- Ties the two side tubes of a care bed's upper frame together near one end, and takes the thrust of a lift motor at its middle.
- Side tubes: 1,316 mm apart between inner faces, 60 mm high. The undersides must be level.
- Motor pin: at mid-length, held by two lugs on this part, 35 mm inboard of its inner side face and 31 mm above its mid-height.
- Thrust: up to 13.5 kN for a moment, outwards along the bed and about 19° upwards.
- Cable clips hang from the underside on M3 screws, at –640, –600, –500, –250 and +150 mm from mid-length.
- Room: 90 mm along the bed. The moving deck beams lie 46 mm above the side tubes' underside, but their ends are bevelled up where they reach this part. A finger needs 25 mm between them and it.
- Needed: 600 a year, for a dry room.

Most of the thrust is horizontal, so the section lies flat: 80 mm along the bed and 40 mm high, which also stays under the deck beams and leaves a finger about 35 mm below their bevelled ends.

The horizontal part is 13.5 x cos 19° = 12.8 kN. Over a 1,316 mm span, taken as simply supported, it bends the tube with 4.2 kNm, about 260 MPa in a 4 mm wall. A 2 mm wall would see about 450 MPa, past S355's yield. The upward part adds to this. My estimate for both together is 313 MPa, with the welded ends helping, and it needs a test.

The tube is sawn square and drilled, then welded between the side tubes. The 4 mm wall also holds a full M3 thread, so the clips need no nuts. All five holes are in every piece, so one part serves head and foot. The threads are masked for powder-coating.

CAD program (CadQuery, mm):

```python
"""End cross tube."""

import cadquery as cq

FRAME_TUBE = (30, 60, 2)
END_CROSS = (80, 40, 4)
FRAME_X = 673
FRAME_IN = FRAME_X - FRAME_TUBE[0] / 2
CORD_CLIPS = (-640, -600)
LIFT_CLIPS = (-500, -250, 150)
start = -FRAME_IN
end = FRAME_IN
below = [(x, 3) for x in CORD_CLIPS + LIFT_CLIPS]

wide, high, wall = END_CROSS
bore = (
    cq.Workplane("YZ")
    .workplane(offset=start)
    .rect(wide - 2 * wall, high - 2 * wall)
    .extrude(end - start)
    .edges("|X")
    .fillet(wall)
)
stock = (
    cq.Workplane("YZ")
    .workplane(offset=start)
    .rect(wide, high)
    .extrude(end - start)
    .edges("|X")
    .fillet(2 * wall)
    .cut(bore)
)
for x, d in below:
    stock = stock.cut(cq.Workplane("XY").center(x, 0).circle(d / 2).extrude(-high))

result = stock
```
